- Keeps drizzle out of the joint between a drone's upper and lower shell. The shells are opened for service and closed again.
- The shells' posts, not the gasket, fix the gap between the rims at 0.9 mm.
- The upper shell's wall is 1.3 mm thick at the rim, the lower one's 1.2 mm. Inside the upper rim the wall goes straight up for 2.1 mm, then slopes inward at about 45°.
- Outer outline of both rims, from the craft's centre, mirrored in y; corners as x, y, radius: (51.5, 45.3, 13), (-51.3, 45.3, 16), (-71, 24.5, 6).
- A nose joins on: (-56, 20, 1.5), (-76.6, 20, 1.5).
- At the rear the rims step in to x = 47 for y within ±25.5, with 1 mm corners. The lower shell's wall is thicker there, and its rim reaches out to x = 48.3.
- Where the arms pass, soft sleeves lie flush with the lower rim.
- 0 to 35 °C; 5,000 a year.

The gap is fixed, so the thickness sets the squeeze: 1.2 mm of silicone in 0.9 mm is pressed by 25%. That seals under light force and takes up small errors of the rims. Silicone also recovers well after long squeezing, which matters for a joint that is reopened.

A flat strip only as wide as the wall would wander off during closing. So the section is an L. The flat leg lies between the rims and starts 0.1 mm inside their outer edge; at the rear, where the lower rim reaches further out, it keeps to the upper rim's edge. An upright leg, 0.9 mm thick and 2.6 mm high overall, stands just inside the upper shell's wall, 0.1 mm clear of it, and holds the gasket in place while the shells come together. With the shells closed it reaches at most 2.6 - 0.9 = 1.7 mm above the upper rim, which stays below the slope of the wall.

The gasket runs on flat over the arms' sleeves. It is one closed loop, pressed in a two-part mould, with no joint that could leak.

The part in CadQuery (millimetres):

```python
"""Shell gasket. An L in section: the flat leg lies between the rims, the upright one inside the upper shell."""

import math
import cadquery as cq

RIM = [(51.5, 45.3, 13), (-51.3, 45.3, 16), (-71, 24.5, 6)]
NOSE = [(-56, 20, 1.5), (-76.6, 20, 1.5)]
NOTCH_X, NOTCH_Y = 47, 25.5
TAIL_NOTCH = [(NOTCH_X + 20, NOTCH_Y, 1), (NOTCH_X, NOTCH_Y, 1)]
WALL = 1.3
GASKET_T, GASKET_LIP = 1.2, (0.9, 2.6)  # squeezed 25%


def both_sides(half):
    return [*half, *((x, -y, *rest) for x, y, *rest in reversed(half))]


def outline(corners, inset=0.0):
    """A closed wire from anticlockwise corners (x, y, radius), with every edge moved in by inset."""
    points, arcs = [cq.Vector(x, y, 0) for x, y, _ in corners], []
    for k, (point, (_, _, radius)) in enumerate(zip(points, corners)):
        come = (point - points[k - 1]).normalized()
        go = (points[(k + 1) % len(points)] - point).normalized()
        turn = math.atan2(come.cross(go).z, come.dot(go))
        inward = cq.Vector(0, 0, 1).cross(come + go).normalized()
        point = point + inward * (inset / math.cos(turn / 2))
        radius = max(radius - math.copysign(1, turn) * inset, 0.2)
        run, rise = radius * math.tan(abs(turn) / 2), radius / math.cos(turn / 2) - radius
        arcs.append((point - come * run, point + inward * math.copysign(rise, turn), point + go * run))
    wire = cq.Workplane("XY").moveTo(arcs[-1][2].x, arcs[-1][2].y)
    for start, middle, end in arcs:
        wire = wire.lineTo(start.x, start.y).threePointArc((middle.x, middle.y), (end.x, end.y))
    return wire.close()


def eased(corners, wall):
    """The same corners for the room behind that wall, where none is tighter than the wall is thick."""
    return [(x, y, max(radius, 2 * wall)) for x, y, radius in corners]


def rim_plan(inset, height):
    return (
        outline(both_sides(RIM), inset).extrude(height)
        .union(outline(eased(both_sides(NOSE), inset), inset).extrude(height))
        .cut(outline(both_sides(TAIL_NOTCH), -inset).extrude(height))
    )


gasket = (
    rim_plan(0.1, GASKET_T)
    .union(rim_plan(WALL + 0.1, GASKET_LIP[1]))
    .cut(rim_plan(WALL + 0.1 + GASKET_LIP[0], GASKET_LIP[1]))
)

result = gasket
```
